- Job: drives a pool robot's scrubbing brush and is the journal at its left end.
- Distances run along the brush's axis from the robot's mid-plane.
- Brush core: PVC tube that ends at 135 mm, with a hexagon bore of 10 across flats. A 3 x 14 mm pin crosses it at 128.
- Bearing: a closed ring from 135.4 to 151.4, with a bore of 11.97 mm that widens outward to 12.3. It goes on before the core.
- Chassis wall: up to 158, with a 14 mm wide passage.
- Idler: 49 teeth, module 1.5, 20 degrees, profile shift -0.3, face from 158.6 to 167.6, 47.25 mm away. Its teeth narrow outward by 0.6 degrees a flank.
- The brush turns 24/14 times as fast as the 80 rpm drive.
- Torque 0.7 N m; in a jam 3.3 N m for up to a second.
- Under water, with grit. 20,000 a year.

The centre distance fixes the tooth count: 2 × 47.25 / 1.5 - 49 = 14. So few teeth would be undercut, so they get a shift of +0.3, which matches the idler's.

The load is 0.7 / 0.0105 = 67 N, and 3.3 N m in a jam gives about 314 N. With a form factor of 0.35 that is roughly 68 MPa at the tooth roots, so the material is glass-filled nylon; the jam case is to be tested. The teeth are 10.2 mm wide and overlap the idler's face. They narrow toward the journal by 0.6 degrees a flank, because the idler's narrow outward by as much: so the flanks lie parallel and bear along the whole 8.8 mm overlap, as the 68 MPa assume. Teeth that narrow outward like the idler's gape by 8.8 × tan 1.2° = 0.18 mm at the outer end when the inner ends touch; the load then sits at the inner end, where the roots see more than 68 MPa. The play between the flanks is an even 0.36 mm. The idler is slid on after the brush, past the pinion's thick outer end, and still has 0.14 mm of play there. Journal and hexagon narrow the same way as the teeth, so the mould's parting line is at the outer face, at 169.

Journal and gear are one moulding. The bearing slides on from the hexagon's end, whose corners measure 11.6 mm and pass its bore. The 14 mm spigot is pressed into the core, and the cross pin keeps it from working out. Cores from both ends hollow the piece and leave a 3 mm web between them. A slide forms the cross hole.

The part in build123d (millimetres):

```python
"""Brush pinion."""

import math
from build123d import *

WALL = 3
DRAFT = 1
LEAST_DRAFT = 0.6
SIDES = (-1, 1)
MODULE = 1.5
PINION_TEETH = 14
GEAR_SHIFT = 0.3
PINION_FACE = (158.8, 169)
BACKLASH = 0.28
BRUSH_PIN_HOLE = 2.9
BRUSH_PIN_AT = 128
MIDDLE_HALF = 135
CORE_FLATS = 15
CORE_BORE = 10
BRUSH_JOURNAL = 12


def tan(degrees):
    return math.tan(math.radians(degrees))


def polar(r, degrees):
    return r * math.cos(math.radians(degrees)), r * math.sin(math.radians(degrees))


def outline(points, r=0):
    """A polygon on XY that faces up, its corners rounded by r."""
    area = sum(a[0] * b[1] - a[1] * b[0] for a, b in zip(points, [*points[1:], points[0]]))
    face = Face(Wire.make_polygon(points if area > 0 else points[::-1]))
    return face.fillet_2d(r, face.vertices()) if r else face


def hexagon(flats):
    return outline([polar(flats / math.sqrt(3), 60 * k) for k in range(6)])


def drafted(plane, face, height, draft=DRAFT):
    """The face raised from the plane, narrowing as it rises."""
    return plane.location * (Solid.extrude_taper(face, (0, 0, height), draft) if draft else Solid.extrude(face, (0, 0, height)))


def level(z, way=1):
    """A plane square to the brush's axis, at z; with way = -1 it looks toward the robot's mid-plane, and its y is reversed."""
    return Plane((0, 0, z), (1, 0, 0), (0, 0, way))


def post(root, way, length, tip, draft=DRAFT):
    """A round boss or core pin, tip across at its free end."""
    plane = Plane(root, z_dir=way)
    return Solid.make_cone(tip / 2 + length * tan(draft), tip / 2, length, plane) if draft else Solid.make_cylinder(tip / 2, length, plane)


def turned(*points):
    """Points (radius, z) revolved about Z."""
    return Solid.revolve(Plane.XZ.location * outline(points), 360, Axis.Z)


def gear_teeth(teeth, shift, z0, z1):
    """Involute teeth of 20 degrees, with a tooth on +x; they narrow toward z1."""
    r = MODULE * teeth / 2
    base = r * math.cos(math.radians(20))
    involute = lambda a: math.tan(math.acos(min(base / a, 1))) - math.acos(min(base / a, 1))

    def ring(z):
        less = abs(z - z0) * tan(LEAST_DRAFT)
        root, tip = r - MODULE * (1.25 - shift) - less, r + MODULE * (1 + shift) - less
        half = lambda a: math.degrees((MODULE * (math.pi / 2 + 2 * shift * tan(20)) - BACKLASH / 4 - 2 * less) / (2 * r) + involute(r) - involute(a))
        edges = []
        for k in range(teeth):
            up, down = ([polar(a, 360 * k / teeth + s * half(a)) for a in (root, (root + tip) / 2, tip)] for s in SIDES)
            edges += [Edge.make_three_point_arc(*up), Edge.make_line(up[2], down[2]), Edge.make_three_point_arc(*down[::-1]), Edge.make_line(down[0], polar(root, 360 * (k + 1) / teeth - half(root)))]
        return Pos(Z=z) * Wire(edges)

    return Solid.make_loft([ring(z0), ring(z1)], ruled=True)


def brush_pin_hole():
    return post((0, -CORE_FLATS, BRUSH_PIN_AT), (0, 1, 0), 2 * CORE_FLATS, BRUSH_PIN_HOLE, 0)


def brush_stub(end):
    """A journal, whose hexagon is pressed into the brush's core."""
    r = BRUSH_JOURNAL / 2
    spigot = drafted(level(MIDDLE_HALF, -1), hexagon(CORE_BORE + 0.08), 14, LEAST_DRAFT)
    return turned((0, MIDDLE_HALF), (r - 0.14, MIDDLE_HALF), (r - 0.14 + (end - MIDDLE_HALF) * tan(LEAST_DRAFT), end), (0, end)).fuse(spigot).cut(post((0, 0, MIDDLE_HALF - 14), (0, 0, 1), 13, 5.2))


z0, z1 = PINION_FACE
with BuildPart() as pinion:
    add(brush_stub(z0))
    add(gear_teeth(PINION_TEETH, GEAR_SHIFT, z1, z0))  # the idler's teeth narrow the other way, so the flanks bear along the whole overlap
    add(post((0, 0, z1), (0, 0, -1), z1 - MIDDLE_HALF - 2, 6, LEAST_DRAFT), mode=Mode.SUBTRACT)
    add(post((0, 0, z1), (0, 0, -1), z1 - z0 - WALL, 11.5), mode=Mode.SUBTRACT)
    add(brush_pin_hole(), mode=Mode.SUBTRACT)

result = pinion.part
```
